One pulley in a wafer transport has to be kept from creeping off its fixed pin. Design the part that holds it there.

Take the outer face of the pulley's last bearing as datum. The bearing is a 685: its inner ring is 6.9 mm across and stands still, while everything outside that turns. The pin, 4.994 mm in diameter, goes on for 6 mm past the datum and ends at the flat wall of an end block, which is screwed on last.

A sheave turns with the pulley round this length of pin. Its bore is 20 mm and it reaches 5.4 mm past the datum, so nothing can be put on from the side. The end block comes off to renew the belt, and the pulley must then slide off without tools.

Leave about 0.1 mm of end play. The part carries only the belt's sideways drift. Cleanroom; 60 a year.

With the sheave round the pin, a clip could not be pushed on from the side: only 0.6 mm stays open beside the end block. A loose sleeve goes on endwise instead, and the end block shuts it in. Once the block is off, sleeve and pulley slide off by hand.

The sleeve is turned from 303 stainless steel. Its length is 5.9 mm in a 6 mm space, which gives the 0.1 mm of end play. Both ends are faced, because that length sets the play.

The outside is 6.8 mm, just under the inner ring's 6.9 mm, so the sleeve bears on the ring that stands still and never rubs on the turning one. The bore is 5.1 mm, about 0.1 mm larger than the pin, so it slides on freely. That leaves a wall of 0.85 mm, ample for the belt's drift.

CAD program (build123d, mm):

```python
"""Pin sleeve. Keeps the left arm pulley on its pin: it lies inside the sheave, between the bearing and the end block's cheek."""

from build123d import *

PULLEY_L = 14
UPPER_W = 47.5
BEAM_W = 18
CHEEK_T = 6.5
ARM_COLLAR = 3
ARM_PIN_TIP, SLEEVE_PLAY = UPPER_W - BEAM_W - CHEEK_T - ARM_COLLAR - PULLEY_L, 0.1  # from the pulley to the cheek, and the left pulley's end play


def outline(corners, plane=Plane.XY):
    """A sketch through corners (u, v) or (u, v, radius)."""
    clockwise = sum(a[0] * b[1] - a[1] * b[0] for a, b in zip(corners, corners[1:] + corners[:1])) < 0
    with BuildSketch(plane) as sketch:
        Polygon(*[c[:2] for c in (corners[::-1] if clockwise else corners)], align=None)
        for u, v, radius in (c for c in corners if len(c) > 2):
            fillet(sketch.vertices().sort_by_distance((u, v, 0))[0], radius)
    return sketch.sketch


def turned(profile, mode=Mode.ADD):
    revolve(outline(profile, Plane.XZ), Axis.Z, mode=mode)


def spacer_profile(length):
    """Slides on a pulley's pin and touches only the inner ring of a 685 bearing."""
    hole, outside = 2.55, 3.4
    return [(hole, 0), (outside, 0), (outside, length), (hole, length)]


def pin_sleeve_profile():
    return spacer_profile(ARM_PIN_TIP - SLEEVE_PLAY)


with BuildPart() as ring:
    turned(pin_sleeve_profile())

result = ring.part
```
